An arm slides front to back over a saddle, driven by a lead screw that travels with the arm. The screw's nut must be held still on the saddle, and the same part is to act as the arm's end stop in both directions.

Datum: the saddle's top, directly under the screw's axis. The axis runs front to back, 42 mm up. The nut has a 9 mm body, 8 mm long, and a flange 21.5 high by 11 wide with M2.5 threads 7.6 mm above and below the axis. The saddle has countersunk M3 clearance holes 4 mm left and right of the datum.

The arm's floor plate moves past between heights 13 and 21. Its slot is 16.2 mm wide and 106 long, reaching from 20 mm in front of the datum to 86 behind when the arm is at home. The arm must travel 82 mm forward and 16 back. A cover closes the space at height 64.

Peak thrust is 28 N. Make 150 a year.

Travel fixes the thickness: a 106 mm slot and 98 mm of movement leave 8 mm. An upright of 8 mm aluminium plate, centred on the datum, therefore stops the arm at 82 forward and 16 back with its own two faces.

It is 15 mm wide, 0.6 mm clear of the slot on each side, and 54 high, which backs the whole nut flange. A 9.2 mm hole takes the nut's body, and two 2.9 mm holes pass its screws.

The thrust bends the foot with 28 x 42 = 1,176 N mm. At the two screw holes 9 of the 15 mm width remain, so the stress is 1,176 / 96 = 12 MPa. The M3 threads enter from below for 7 mm. With both screws on the middle line and a 4 mm lever to the edge, each sees about 150 N, which M3 carries.

The outline is laser cut, with 0.5 mm to spare at the foot. The foot is then milled square to the two faces, because a cut edge that leans 0.1 mm over the 8 mm would tip the nut by 0.7 degrees on its screw. Holes and threads follow in a jig.

The model, in build123d:

```python
"""Nut post. The datum on the saddle's top lies at x = 14, y = 474, z = 258; y points to the rear and z up."""

from build123d import *

SADDLE_Z = 252
SADDLE_T = 6
POST_X = 14
POST_Y = (470, 478)
POST_W = 15
Y_SCREW_Z = 300
NUT_SCREW = 7.6
CLEAR = {1.6: 1.8, 2.5: 2.9, 3: 3.4, 4: 4.5, 5: 5.5}
TAP_DRILL = {2.5: 2.05, 3: 2.5, 4: 3.3, 5: 4.2, 6: 5, 8: 6.8}
PITCH = {1.6: 0.35, 2.5: 0.45, 3: 0.5, 4: 0.7, 5: 0.8, 6: 1, 8: 1.25, 18: 3, 45: 4}  # metric, and GL18 and GL45 on glass
X, Y, Z = Vector(1, 0, 0), Vector(0, 1, 0), Vector(0, 0, 1)
CUT = Mode.SUBTRACT
TOP = (Align.CENTER, Align.CENTER, Align.MAX)


def spot(x, y, z, way=Z, across=None):
    """A place whose z axis points along way: where a screw's head bears, or a unit sits."""
    return Location(Plane((x, y, z), x_dir=across or (Y if abs(way.X) > 0.9 else X), z_dir=way))


def outline(plane, corners):
    """A sketch through corners (u, v); a third number rounds that corner."""
    with BuildSketch(plane) as sketch:
        Polygon(*[c[:2] for c in corners], align=None)
        for c in corners:
            if len(c) > 2 and c[2]:
                fillet(sketch.vertices().sort_by_distance((c[0], c[1], 0))[0], c[2])
    return sketch.sketch


def rectangle(u0, u1, v0, v1, r=0):
    return [(u0, v0, r), (u1, v0, r), (u1, v1, r), (u0, v1, r)]


def prism(way, corners, start, end, mode=Mode.ADD):
    """Extrudes corners (y, z) along X, (x, z) along Y or (x, y) along Z."""
    plane = Plane.YZ if way == X else Plane.XZ if way == Y else Plane.XY
    extrude(outline(Plane(way * start, plane.x_dir, plane.z_dir), corners), end - start, way, mode=mode)


def holes(spots, d, depth):
    with Locations(*spots):
        Cylinder(d / 2, depth, align=TOP, mode=CUT)


def tapped(spots, d, depth):
    """Blind threads, drilled three pitches deeper."""
    holes(spots, d, depth)
    holes(spots, TAP_DRILL[d], depth + 3 * PITCH[d])


POST_SCREWS = [spot(POST_X + s * 4, sum(POST_Y) / 2, SADDLE_Z, -Z) for s in (-1, 1)]
NUT_SCREWS = [spot(POST_X, POST_Y[0], Y_SCREW_Z + s * NUT_SCREW, -Y) for s in (-1, 1)]

with BuildPart() as post:
    prism(Y, rectangle(POST_X - POST_W / 2, POST_X + POST_W / 2, SADDLE_Z + SADDLE_T, Y_SCREW_Z + 12), *POST_Y)
    holes([spot(POST_X, POST_Y[0], Y_SCREW_Z, -Y)], 9.2, 8)
    holes(NUT_SCREWS, CLEAR[2.5], 8)
    tapped(POST_SCREWS, 3, SADDLE_T + 7)

result = post.part
```
